Wanted: the wall round the drive wheel of a driverless stacker, 300 a year. Measure x forward from the steering axis, y from the centreline and z from the floor, in mm.
- It joins the bulkhead at x -157 and carries the drive plate's rim at z 349. The drive wheel pushes up with 5.6 kN.
- Bumper and cover fit its outside: sides at y ±370 as far as x 16, slants to x 157, y ±278, then straight across.
- Screws: bumper M8, z 100, at y ±220 and 38 along each slant from its rear corner; scanner guards M6, z 146, 98 and 138 along; cover M6, y ±220, z 318; hatch M6, y ±153, z 106 and 274.
- Grommet seats of 20: 118 along each slant, z 100; and y 190, z 58 in front.
- The drive unit sweeps a radius of 150, up to z 312. Its 230 mm wheel must come out in front.
- Keep 30 clear of the floor.

The outline is five flats, so one strip of 12 mm S235 is laser-cut and bent four times, with a 20 mm inner radius. It is then drilled and tapped. One strip has no corner welds that could pull the drive plate out of true.

At 12 mm the wall holds an M8 thread over one and a half diameters. No nuts are needed inside, where the drive unit turns.

The front wall's inner face lies 145 from the steering axis, but the unit sweeps 150. The front therefore has an opening, 280 wide and up to z 316, which clears the sweep's top by 4. It is open at the bottom, so the 230 mm wheel passes out through it. Its upper corners have a radius of 25, and a 33 mm band stays above it to join the drive plate.

The hatch screws sit 13 outside the opening's edges. The lower edge is at z 40.

The part in CadQuery (millimetres):

```python
"""Skirt. Here the steering axis stands at x = 302; y and z are the brief's."""

import math
import cadquery as cq

MAST_DEPTH = 130
BULKHEAD_T = 15
BULKHEAD_FACE = MAST_DEPTH + BULKHEAD_T
SKIRT_T, SKIRT_R, SKIRT_Z = 12, 20, 40
SKIRT_SIDE, SKIRT_FRONT = (318, 370), (459, 278)  # the two ends of each corner facet
PLATE_Z = 349
OPENING_W = 280
OPENING_TOP = 316
HATCH_W = 330
HATCH_Z = (82, 298)
HATCH_EDGE = 12
EDGE_LEAD = (190, 58)
BUMPER_TOP = 80
TAB_Y = 220
TAB_ALONG = 38
TAB_BOLT_Z = 100
SCANNER_ALONG = 118
GUARD_BOLT = (40, 146)
FACET_ANGLE = math.degrees(math.atan2(SKIRT_FRONT[0] - SKIRT_SIDE[0], SKIRT_SIDE[1] - SKIRT_FRONT[1]))
COVER_BOLT_Y, COVER_BOLT_Z = 220, 318
SIDES = (-1, 1)


def block(inset, radius):
    """The full block within the skirt's outer face, set in by inset, with rounded bends."""
    side_x = SKIRT_SIDE[0] - inset * math.tan(math.radians(90 - FACET_ANGLE) / 2)
    side_y = SKIRT_SIDE[1] - inset
    front_x = SKIRT_FRONT[0] - inset
    front_y = SKIRT_FRONT[1] - inset * math.tan(math.radians(FACET_ANGLE) / 2)
    half = [(BULKHEAD_FACE, -side_y), (side_x, -side_y), (front_x, -front_y)]
    return (
        cq.Workplane("XY", origin=(0, 0, SKIRT_Z))
        .polyline(half + [(x, -y) for x, y in reversed(half)])
        .close()
        .extrude(PLATE_Z - SKIRT_Z)
        .edges("|Z and (not <X)")
        .fillet(radius)
    )


HATCH_BOLTS = [(s * (HATCH_W / 2 - HATCH_EDGE), z) for s in SIDES for z in (HATCH_Z[0] + 2 * HATCH_EDGE, HATCH_Z[1] - 2 * HATCH_EDGE)]
SCANNER_LEAD_Z = BUMPER_TOP + 20

part = block(0, SKIRT_R + SKIRT_T).cut(block(SKIRT_T, SKIRT_R))

opening = (
    cq.Workplane("XY")
    .box(SKIRT_T, OPENING_W, OPENING_TOP - SKIRT_Z)
    .edges("|X and >Z")
    .fillet(25)
    .translate((SKIRT_FRONT[0] - SKIRT_T / 2, 0, (SKIRT_Z + OPENING_TOP) / 2))
)
part = part.cut(opening)

# front face
part = (
    part.copyWorkplane(cq.Workplane("YZ", origin=(SKIRT_FRONT[0], 0, 0)))
    .pushPoints([(s * TAB_Y, TAB_BOLT_Z) for s in SIDES])
    .hole(8, SKIRT_T)
    .pushPoints([(s * COVER_BOLT_Y, COVER_BOLT_Z) for s in SIDES] + HATCH_BOLTS)
    .hole(6, SKIRT_T)
    .pushPoints([EDGE_LEAD])
    .hole(20, SKIRT_T)
)

# corner facets
c, d = math.cos(math.radians(FACET_ANGLE)), math.sin(math.radians(FACET_ANGLE))
for s in SIDES:
    facet = cq.Plane(
        origin=(SKIRT_SIDE[0], s * SKIRT_SIDE[1], 0),
        xDir=(-s * d, c, 0),
        normal=(c, s * d, 0),  # points out of the skirt
    )
    part = (
        part.copyWorkplane(cq.Workplane(facet))
        .pushPoints([(-s * TAB_ALONG, TAB_BOLT_Z)])
        .hole(8, SKIRT_T)
        .pushPoints([(-s * SCANNER_ALONG + t * GUARD_BOLT[0] / 2, GUARD_BOLT[1]) for t in SIDES])
        .hole(6, SKIRT_T)
        .pushPoints([(-s * SCANNER_ALONG, SCANNER_LEAD_Z)])
        .hole(20, SKIRT_T)
    )

result = part
```
